Two 2 mm track plates carry M3 x 8 screws by their heads, with the shanks hanging in the gap between them. The gap has to stay at 3.2 mm. At the front a carrier sets it; at the free rear end two small distance pieces must do so.

Each is threaded on an M3 screw that clamps the plates together. The two clamping screws are 8 mm apart along the track. They lie 15.5 mm below its top edge and 4.5 mm above its bottom edge. Hanging shanks reach 8 mm below the top and must slide past freely.

The track vibrates all day, so the distance must not settle. Two per feeder, 400 a year.

The length is what matters: it is the width of the gap, 3.2 mm. A plastic ring would creep under the screw's clamp and let the plates close on the shanks, so I turn the spacer from stainless 303, which cuts cleanly, and face it to length.

The outside diameter is 6 mm. Side by side at 8 mm, two spacers then keep 2 mm between them. The upper edge lies 12.5 mm below the track's top, 4.5 mm clear of the shanks, and the lower edge stays within the plates.

The 3.2 mm bore slips over the M3 screw. The ring that remains has 20 mm² of end face; 1 kN of clamping gives 50 MPa, well below what the steel bears.

It is a plain ring, so it can go in either way round.

The model, in build123d:

```python
"""Track spacer."""

from build123d import *

TRACK_GAP = 3.2


def outline(points):
    """A sketch through corners (a, b), or (a, b, radius) where they are rounded."""
    with BuildSketch() as sketch:
        with BuildLine():
            Polyline([p[:2] for p in points], close=True)
        make_face()
        for a, b, radius in (p for p in points if len(p) > 2 and p[2]):
            fillet(sketch.vertices().sort_by_distance((a, b, 0))[0], radius)
    return sketch.sketch


def oblong(a, b, r=0):
    return [(a[0], b[0], r), (a[1], b[0], r), (a[1], b[1], r), (a[0], b[1], r)]


def turned(points, mode=Mode.ADD):
    """An outline in (radius, z), revolved about Z."""
    revolve(Plane.XZ * outline(points), Axis.Z, mode=mode)


TRACK_SPACER_PROFILE = oblong((1.6, 3), (0, TRACK_GAP))

with BuildPart() as part:
    turned(TRACK_SPACER_PROFILE)

result = part.part
```
